Ballast for the nose of a towed survey vehicle, to bring its balance under the tow point.
- 27 to 29 kg, centred within 10 mm of x = 145 mm; x runs aft from the nose.
- It hangs under an 8 mm stainless 316 plate, on four M10 x 25 bolts with 2 mm washers, from above. The bolts stand at x = 115 and 165, 85 mm to each side of the centreline.
- A magnetic compass stands on the same plate, right above it.
- Aft, two steel angles under the plate begin at x = 200.
- The plastic nose closes in below. At 120 mm under the plate its inner face is at least 90 mm from the centreline at x = 72, and 185 mm at x = 192.
- A snatch on the cable accelerates it at about 70 m/s².
- Sea water, in contact with the plate.
- 12 a year.

The compass rules out iron and carbon steel, and lead would form a galvanic couple with the plate. Annealed 316 bar does neither. At about 8 g/cm³ I need some 3.5 litres.

The nose is narrow in front and wide behind, so I saw 120 mm square bar aslant at 45 degrees at both ends. The block is 120 mm wide at the front and 360 at the back: 240 × 120 × 120 mm on average, 27.6 kg. Its centre lies at x = 142. It runs from x = 72 to 192, 8 mm short of the angles. Two saw cuts give the whole form, with no casting pattern.

A snatch pulls with 27.6 × 70 = 1.9 kN, under 500 N a bolt. The M10 threads are 22 mm deep, and the bolts enter them by 15. They are drilled and tapped in a jig.

CAD program (build123d, mm):

```python
"""Bow weight. The origin is the middle of the bar, 132 mm aft of the nose and 60 mm below the plate's underside; x runs aft and z up."""

import math
from build123d import *

PLATE_T = 8
DECK = PLATE_T / 2
WEIGHT_X, WEIGHT_BAR, WEIGHT_W, WEIGHT_BEVEL = 132, 120, 240, 45
WEIGHT_BOLT_X, WEIGHT_BOLT_PITCH, WEIGHT_THREAD = 140, (50, 170), 22
PITCH = {3: 0.5, 5: 0.8, 6: 1, 8: 1.25, 10: 1.5, 12: 1.75}
SIDES = (-1, 1)


def grid(x_pitch, y_pitch, x=0):
    return [(x + i * x_pitch / 2, j * y_pitch / 2) for i in SIDES for j in SIDES]


def tapped(size, depth, pitch=None):
    """A blind thread at the present places, drilled three pitches deeper."""
    pitch = pitch or PITCH[size]
    CounterBoreHole((size - pitch) / 2, size / 2, depth, depth + 3 * pitch)


weight_bolts = [Pos(x, y, DECK) for x, y in grid(*WEIGHT_BOLT_PITCH, WEIGHT_BOLT_X)]


def spots(places):
    return [(round(at.position.X, 2), round(at.position.Y, 2)) for at in places]


weight_mouths = [Pos(x - WEIGHT_X, y, WEIGHT_BAR / 2) for x, y in spots(weight_bolts)]

half = WEIGHT_BAR / 2
slant = half * math.tan(math.radians(WEIGHT_BEVEL))
with BuildPart() as weight:
    with BuildSketch():
        Polygon((-half, slant - WEIGHT_W / 2), (half, -slant - WEIGHT_W / 2), (half, WEIGHT_W / 2 + slant), (-half, WEIGHT_W / 2 - slant), align=None)
    extrude(amount=half, both=True)
    with Locations(*weight_mouths):
        tapped(10, WEIGHT_THREAD)

result = weight.part
```
